A laser rangefinder spins on top of a robot vacuum and needs a fixed guard. Heights are from the floor, radii from the spinning axis.

- The spinning hood has radius 30 and reaches height 92.5. Its 7 mm lenses look out level at height 85, all the way round.
- The guard is held by four screws of 2.2 mm at radius 41, at 45 degrees to the driving direction. They clamp it between faces at heights 64 and 66.
- It rises through a 72 mm hole in the shell at heights 73 to 75.5, then a 73 mm hole in the panel above.
- A 2 mm belt at height 67.6 runs from the rotor (pitch radius 28) to a pulley (5.5) 48 mm straight ahead.
- A trim disc 65 across and 0.5 thick lies flush in the top.
- The top stays below height 105 and takes 29 N sideways from furniture.
- 60,000 a year.

The guard must block as little of the view as it can and still take 29 N at its top. Four posts carry the roof, each about 2.6 x 2.1 mm. Together they shade 5% of the circle.

Each post takes a quarter of the push over a window 10.4 mm high: 7.25 N x 5.2 mm = 38 N mm, or about 20 MPa. I choose polycarbonate because it carries that with a wide margin. It is also tough in a knock, but only without sharp notches, and the bending is greatest where the posts meet the roof and the lower wall. Sharp inside corners would crack there, so they have a radius of 0.5 mm, which keeps the peak to about 1.4 times those 20 MPa, or 28 MPa. The radii end above and below the lenses, so they shade nothing more.

The windows run from height 80 to 90.5, which leaves at least 1.4 mm above and below the lenses. Inside, the guard clears the hood by at least 1.3 mm. The top is at 97, with a recess for the trim disc.

Four ears 2 mm thick fill the gap between the clamping faces. A notch in the front of the lower wall lets the belt out. In the mould, four slides form the windows, one between each pair of posts.

The part in build123d (millimetres):

```python
"""Turret guard, about the spinning axis, with z from the floor. It is drawn turned by 45 degrees: the robot drives toward -x and -y alike, so the ears lie on the axes and one post stands straight ahead."""

import math
from functools import cache
from build123d import *

DRAFT = 0.6  # degrees
SHUT_OFF = 3.5  # degrees that an edge leans where the mould's halves shut on each other
SMALL_CLEAR = 2.5


def polar(r, degrees, x=0, y=0):
    return x + r * math.cos(math.radians(degrees)), y + r * math.sin(math.radians(degrees))


TURRET_D = 69
TURRET_TOP = 97
TURRET_SLOT = (80, 90.5)
CAP_D = 65
CAP_T = 0.5
LIDAR_Z = 62
LIDAR_EAR_R = 41
BELT_Z = 67.6
POST_ROOT = 0.5  # radius of the inside corners at both ends of the posts


def disc(d, x=0, y=0):
    return Pos(x, y) * Face(Wire.make_circle(d / 2))


def discs(d, points):
    return [disc(d, *p) for p in points]


def poly(*points, r=0):
    """r rounds all corners; a corner given as (x, y, radius) has its own."""
    corners = [p[:2] for p in points]
    face = Face(Wire.make_polygon(corners))
    face = face if face.normal_at().Z > 0 else Face(Wire.make_polygon(corners[::-1]))
    for x, y, radius in (p for p in points if len(p) > 2):
        face = face.fillet_2d(radius, face.vertices().sort_by_distance((x, y, 0))[:1])
    return face.fillet_2d(r, face.vertices()) if r else face


def rect(x0, x1, y0, y1, r=0):
    return poly((x0, y0), (x1, y0), (x1, y1), (x0, y1), r=r)


def tangents(circles):
    """Directions of the outward normals of the tangents from each circle (x, y, r) to the next."""
    return [math.degrees(math.atan2(b[1] - a[1], b[0] - a[0]) - math.acos((a[2] - b[2]) / math.dist(a[:2], b[:2]))) for a, b in zip(circles, [*circles[1:], circles[0]])]


def hull(circles, grow=0):
    """The outline drawn round circles (x, y, r), taken anticlockwise."""
    circles = [(x, y, r + grow) for x, y, r in circles]
    ways, edges = tangents(circles), []
    for k, (x, y, r) in enumerate(circles):
        before, after, (nx, ny, nr) = ways[k - 1], ways[k], circles[(k + 1) % len(circles)]
        edges.append(Edge.make_three_point_arc(polar(r, before, x, y), polar(r, before + (after - before) % 360 / 2, x, y), polar(r, after, x, y)))
        edges.append(Edge.make_line(polar(r, after, x, y), polar(nr, after, nx, ny)))
    return Face(Wire(edges))


def slot(a, b, width):
    return hull([(*a, width / 2), (*b, width / 2)])


def listed(faces):
    return [f for item in (faces if isinstance(faces, (list, tuple)) else [faces]) for f in item.faces()]


def prisms(faces, start, end, draft=DRAFT, axis="z"):
    """Outlines, full size at start, drawn to end and narrowing by the draft. Along x an outline is in (y, z), along y in (x, z)."""
    plane, way = {"z": (Plane.XY, 1), "x": (Plane.YZ, 1), "y": (Plane.XZ, -1)}[axis]
    start, end, solids = way * start, way * end, []
    for face in listed(faces):
        solid = Solid.extrude(Pos(0, 0, start) * face, (0, 0, end - start))
        if draft:
            sides = [f for f in solid.faces() if abs(f.normal_at().Z) < 0.5]
            solid = solid.draft(sides, Plane((0, 0, start), z_dir=(0, 0, end - start)), draft)
        solids.append(plane.location * solid)
    return solids


def prism(*args, **words):
    return prisms(*args, **words)[0]


def turned(*points, x=0, y=0):
    """A profile of (radius, z) revolved about an upright axis."""
    return Pos(x, y) * Solid.revolve(Plane.XZ.location * poly(*points), 360, Axis.Z)


def pad(*args, **words):
    add(prisms(*args, **words))


def pocket(*args, **words):
    add(prisms(*args, **words), mode=Mode.SUBTRACT)


def cut(solids):
    add(solids, mode=Mode.SUBTRACT)


def holes(d, points, start, end, axis="z"):
    pocket(discs(d, points), start, end, 0, axis)


def turret_windows():
    low, high = TURRET_SLOT
    return turned((30, low + 0.15), (60, low - 0.9), (60, high + 0.9), (30, high - 0.15))


def turret_room():
    return turned((0, LIDAR_Z + 2), (31.9, LIDAR_Z + 2), (31.8, BELT_Z + 3.5), (31.6, TURRET_SLOT[0] - 2), (31.35, TURRET_TOP - 2.4), (0, TURRET_TOP - 2.4))


def belt_notch():
    return Rot(0, 0, -45) * prism(rect(-23.4, 23.4, -42, -18), LIDAR_Z, BELT_Z + 2.6, SHUT_OFF)


@cache
def make_turret_guard():  # its posts stand at 45 degrees to x and y
    r, (low, high) = TURRET_D / 2, TURRET_SLOT
    with BuildPart() as guard:
        add(turned((0, LIDAR_Z + 2), (r + 0.3, LIDAR_Z + 2), (r + 0.1, low - 1), (r - 0.8, low + 0.2, POST_ROOT), (r - 0.8, high - 0.2, POST_ROOT), (r, high - 0.2), (r - 0.1, TURRET_TOP), (0, TURRET_TOP)))
        fillet(guard.edges().group_by(Axis.Z)[-1].filter_by(GeomType.CIRCLE), 0.8)
        pad([slot(polar(30, a), polar(LIDAR_EAR_R, a), 8) for a in range(0, 360, 90)], LIDAR_Z + 2, LIDAR_Z + 4, 0)
        windows = turret_windows() - [Rot(0, 0, a) * prism(poly((25, -1), (62.5, -2.5), (62.5, 2.5), (25, 1)), 70, 100, 0) for a in range(45, 360, 90)]
        cut([w.fillet(POST_ROOT, w.faces().filter_by(GeomType.PLANE).edges().filter_by(lambda e: e.length > 20)) for w in windows.solids()])  # rounded where the posts' sides end
        cut([turret_room(), belt_notch()])
        pocket(disc(CAP_D + 0.3), TURRET_TOP - CAP_T, TURRET_TOP, 0)
        holes(SMALL_CLEAR, [polar(LIDAR_EAR_R, a) for a in range(0, 360, 90)], LIDAR_Z, LIDAR_Z + 5)
    return guard.part


result = make_turret_guard()
```
